- Rotor shaft of a robot joint: 3,000 rpm, 4.5 N m peak, 2.4 N m from the brake.
- A 16 mm tube runs through its centre at a different speed and mustn't touch it.
- Parts on it, in mm from the front end:

| Part | Bore | From – to |
|---|---|---|
| Seal | 20 | 0 – 3.5 |
| Nut M22 × 1 | – | 6 – 10 |
| Reducer input, one flat 10.3 from the axis | 22 | 10 – 21 |
| Seal | 25 | 23.6 – 27.6 |
| Bearing | 25 | 28 – 35 |
| Magnet rotor, bonded | 28 | 36.5 – 62.5 |
| Bearing | 25 | 67.5 – 74.5 |
| Brake disc, one flat 9.7 from the axis | 22 | 81.5 – 89.5 |
| Encoder ring with set screw | 20 | 91 – 94.5 |

- The encoder ring's position sets its reading gap.
- Reducer input, brake disc and encoder ring must come off for repair. 600 a year.

The bore comes first: 17 mm leaves 0.5 mm all round the tube. The outside then steps up from both ends to the rotor, so every part slides on from its own end.

Torque is no problem. At the reducer input's flat, where the wall is 1.8 mm, 4.5 N m gives about 4 MPa. Wear matters more, because two seals run on the shaft and a fine thread is cut in a thin wall. I use 42CrMo4 tube, since aluminium would groove under the seal lips. As supplied, at about 30 HRC, the steel is still too soft for them: at 3,000 rpm the 25 mm lip runs at 3.9 m/s and wants 45 HRC or more. So the seal lands and bearing seats are nitrided 0.3 mm deep after turning, which gives over 50 HRC. Grinding then takes no more than 0.05 mm off the radius, so the lips run on hard steel. All the rest is masked: the thread would turn brittle, and nitriding swells a surface by about 0.01 mm, which is all the play that the reducer input, brake disc and encoder ring have on each side.

The nut pulls the reducer input against the shoulder of the front bearing seat. A 31 mm collar locates the rotor. Both bearings stop against the 28 mm body, and a small shoulder sets the encoder ring.

Flats drive the reducer input and the brake disc, so no keyway weakens the wall. The rear flat runs on to the end, where the ring's set screw bears on it. The shaft is turned. The bearing seats, 0.01 mm over size, and the front seal land are ground.

CAD program (CadQuery, mm):

```python
"""Large rotor shaft. Its front end, from which the brief measures, is at z = 23."""

import cadquery as cq

case, wave = 30, (33, 36, 44)  # reducer
floor, back = 90.5, 99.5  # bearing plate and motor carrier
stack = (59.5, 85.5)  # motor
bearing, bearing_z, inner_seal = (25, 37, 7), 51, (20, 26, 4)
shaft_r, shaft_end, shaft_bore, flats, nut = 14, 11, 8.5, (10.3, 9.7), (27, 4)  # rotor shaft
brake = 14  # brake
RING_H = 3.5
PRESS = 0.005

ring_back = case - 6
inner_seal_z = ring_back + 2.5 - inner_seal[2]
nut_z = wave[0] - nut[1]
brake_end = back + brake
motor_ring_z = brake_end + 0.5
shaft_ends = inner_seal_z + 0.5, motor_ring_z + RING_H

# The ground lands, as diameter, from and to: the inner seal's and the two bearings'.
# They alone are nitrided, 0.3 mm deep, before grinding; the rest is masked.
bore, _, wide = bearing
shaft_seats = (
    (inner_seal[0], shaft_ends[0], nut_z - 0.5),
    (bore + 2 * PRESS, wave[2], bearing_z + wide),
    (bore + 2 * PRESS, floor, floor + wide + 1),
)

# Distance from the axis, from and to.
shaft_flats = (
    (flats[0] - 0.01, nut_z - 0.5, wave[2]),
    (flats[1] - 0.01, back, shaft_ends[1]),
)


def section(*points):
    """Half section (radius, z) of a round piece; a third number on a point chamfers it."""
    outline = []
    for before, point, after in zip(points[-1:] + points[:-1], points, points[1:] + points[:1]):
        corner = cq.Vector(point[0], point[1])
        if len(point) == 2:
            outline.append((corner.x, corner.y))
            continue
        for u, v in (before[:2], after[:2]):
            p = corner + (cq.Vector(u, v) - corner).normalized() * point[2]
            outline.append((p.x, p.y))
    return cq.Workplane("XZ").polyline(outline).close()


# From the front: seal land, thread and wave generator, bearing, rotor, bearing, brake, code ring.
(land, z0, z1), (seat, _, front), (_, _, rear) = [(d / 2, a, b) for d, a, b in shaft_seats]
end, body, ring, last = shaft_end - 0.01, shaft_r - 0.02, inner_seal[0] / 2 - 0.01, shaft_ends[1]
shaft_section = section(
    (shaft_bore, z0, 0.3),
    (land, z0, 0.4),
    (land, z1),
    (end, nut_z),
    (end, wave[2]),
    (seat, wave[2], 0.2),
    (seat, front),
    (body, front),
    (body, front + 0.4),
    (body + 1.5, front + 0.4),
    (body + 1.5, stack[0]),
    (body, stack[0]),
    (body, floor, 0.3),
    (seat, floor),
    (seat, rear, 0.3),
    (end, rear),
    (end, motor_ring_z, 0.2),
    (ring, motor_ring_z),
    (ring, last, 0.3),
    (shaft_bore, last, 0.3),
)

part = shaft_section.revolve(360, (0, 0, 0), (0, 1, 0))
for x, z0, z1 in shaft_flats:
    part = part.cut(
        cq.Workplane("XY", origin=(x, 0, z0)).box(2, 2 * shaft_end, z1 - z0, centered=(False, True, False))
    )

result = part
```
